A servo inside a drone's tail works the engine's throttle by a short rod through the firewall. It needs a mount that comes off together with the firewall.

Take the throttle shaft as the datum, in mm:
- The firewall is 9 thick, and its front face is 56 ahead of the shaft.
- The servo's shaft is 82 ahead, at the same height and parallel.
- The servo's case is 40 x 20, with its middle 10 further forward than its shaft. Its four ear holes are 48 x 10 apart, for 2.2 mm tapping screws.
- The rod runs 20 to the side of the ears' seat, on a 29 mm arm that swings 40° each way from upright.
- The servo stalls at 3.5 N m.
- Engine vibration; 30 a year.

At stall the rod pulls with 3.5 / 0.029 = 121 N while the arm stands upright, and with 121 / cos 40° = 158 N at the ends of its travel. It pulls beside the mount, so it tries to bend the plate sideways as well as tip it.

A single upright plate of 6 mm birch plywood will do, if it is high enough beside the servo. Its tenon, 22 mm high, is bonded 8.5 mm deep in the firewall. The rod passes 23 mm from the plate's middle, which makes 3.6 N m at the tenon; with a modulus of 22 x 6² / 6 = 132 mm³ that is 27 MPa, and the tipping adds about 7. Birch plywood of this thickness bears about 50 MPa along its face grain but only 30 across, so the face grain runs forward. The rod runs parallel to the plate, so the moment is as great at the servo as at the firewall. A plate 37 mm high at the firewall that tapered to 30 mm at its free end, 68 mm forward, would leave only 10.1 + 4.7 = 14.8 mm of height beside the rear of the servo's window, a modulus of 89 mm³, which gives up to 41 MPa sideways before the tipping is added: too little margin. So the upper edge runs level at 30 mm above the shaft (y = -30) over the whole length, and the plate is 45 mm high; that leaves 19.7 + 4.7 = 24.4 mm beside the window, or 146 mm³, and 25 MPa. The tipping adds 9 at most, if the strip above the window bears all 3.5 N m of it with its 6 x 19.7² / 6 = 388 mm³. That makes 34 MPa, as at the tenon.

The servo drops into a 40.6 x 20.6 mm window, and its screws cut their own thread in 1.6 mm holes. The laser cuts the whole outline, so the servo's position relative to the firewall comes from one cut.

CAD program (OpenSCAD, mm):

```openscad
// Throttle bracket. x runs forward from the throttle's shaft and y down; z = 0 is the middle of the plate. Its tenon is bonded in the firewall, and its face grain runs along x.

$fn = 96;

THICK_PLY = 6;
FIRE_PLY = 9;
PILOT = 1.6;
FIREWALL_X = -600;
BRACKET_TENON = [-3, 22];
ROD_LONG = 82;
SERVO = [40, 20];
SERVO_HOLES = [48, 10];
SERVO_OFFSET = 10;
INTAKE_X = -47;
THROTTLE_X = FIREWALL_X + INTAKE_X;

function corners(long, wide) = [for (x = [1, -1], y = [1, -1]) [x * long / 2, y * wide / 2]];

module round_holes(spots, d) {
    for (spot = spots)
        translate(spot)
            circle(d = d);
}

rear = FIREWALL_X + FIRE_PLY + 0.1 - THROTTLE_X;

module bracket() {
    linear_extrude(THICK_PLY, center = true)
        difference() {
            union() {
                translate([rear, -30])
                    square([68, 45]);  // level on top, for strength beside the servo's window
                translate([rear, BRACKET_TENON[0]])
                    square([2 * FIRE_PLY - 1, BRACKET_TENON[1]], center = true);
            }
            translate([ROD_LONG + SERVO_OFFSET, 0]) {
                square([SERVO[0] + 0.6, SERVO[1] + 0.6], center = true);
                round_holes(corners(SERVO_HOLES[0], SERVO_HOLES[1]), PILOT);
            }
        }
}

bracket();
```
